Design the cheek that holds a towing pin on the nose of a 1.3 t robot. Two such cheeks stand upright on a bolted steel plate, their middles 66 mm apart, with the pin across them.

1. The plate is 68 high, 136 wide and 9.53 thick. Cheeks, plate and pin never come apart.
2. The pin is 22.225 mm bright bar. Its axis is 40 mm ahead of the plate's face and 6 mm below the plate's middle.
3. A towing pull of 6 kN acts straight ahead on the pin; count on half for each cheek, but one must survive it all.
4. Heads of M10 screws, 16 across, sit 52 mm to each side of the plate's middle.
5. Mud, water and knocks.
6. Two brackets a robot, 160 cheeks a year.

A flat cheek in 9.53 mm mild steel does this with one laser cut and no bending, and welds to a plate of its own thickness. It reaches 37.8 mm from the bracket's middle, 6 clear of the screw heads.

The foot is 62 long, which leaves 3 mm at each end of the 68 plate for the weld to run round. From there the cheek narrows to a nose with 19 mm corners, so that nothing sharp catches a sling.

The hole is 22.5, for the pin to slide in before it is welded. Ahead of it 9.7 mm of steel remain. If one cheek takes all 6 kN, the shear there is 6,000 / (2 x 9.7 x 9.53) = 32 MPa. The pin's pressure is 6,000 / (22.2 x 9.53) = 28 MPa. The thickness is there for knocks and welding more than for the pull.

The model, in build123d:

```python
"""Tow lug, lying flat: x runs up the plate from its middle, and y ahead from its face."""

import math
from functools import cache
from build123d import *

T_LUG = 9.53
DOWN = (Align.CENTER, Align.CENTER, Align.MAX)


def outline(plane, corners, r=0):
    """A flat sketch through corners (u, v) or (u, v, radius)."""
    plane = plane if isinstance(plane, Plane) else Plane(plane)
    if sum(a[0] * b[1] - a[1] * b[0] for a, b in zip(corners, corners[1:] + corners[:1])) < 0:
        corners = corners[::-1]
    points, turns = [plane.from_local_coords((c[0], c[1], 0)) for c in corners], []
    for k, p in enumerate(points):
        radius = corners[k][2] if len(corners[k]) > 2 else r
        a, b = (points[k - 1] - p).normalized(), (points[(k + 1) % len(points)] - p).normalized()
        half = math.radians(a.get_angle(b)) / 2
        run = radius / math.tan(half)
        turns.append((p + a * run, p + (a + b).normalized() * (radius / math.sin(half) - radius), p + b * run) if radius else (p, None, p))
    edges = []
    for (start, middle, end), following in zip(turns, turns[1:] + turns[:1]):
        edges += [Edge.make_three_point_arc(start, middle, end)] if middle is not None else []
        edges += [Edge.make_line(end, following[0])] if (following[0] - end).length > 1e-6 else []
    return Face(Wire(edges))


def drill(places, d, depth=24, above=1):
    with Locations(*[p * Pos(0, 0, above) for p in places]):
        Cylinder(d / 2, depth + above, align=DOWN, mode=Mode.SUBTRACT)


TOW_PIN = (-6, 40, 22.225)
LOWER_EYE = (2, 20, 19.7)


@cache
def make_lug(tow):
    v, ahead, d = TOW_PIN if tow else LOWER_EYE
    with BuildPart() as p:
        extrude(outline(Plane.XY, [(-31, 0), (31, 0), (v + 19, ahead + 21, 19), (v - 22, ahead + 21, 19)]), amount=T_LUG)
        drill([Pos(v, ahead, T_LUG)], d + 0.3)
    return p.part


result = make_lug(True)
```
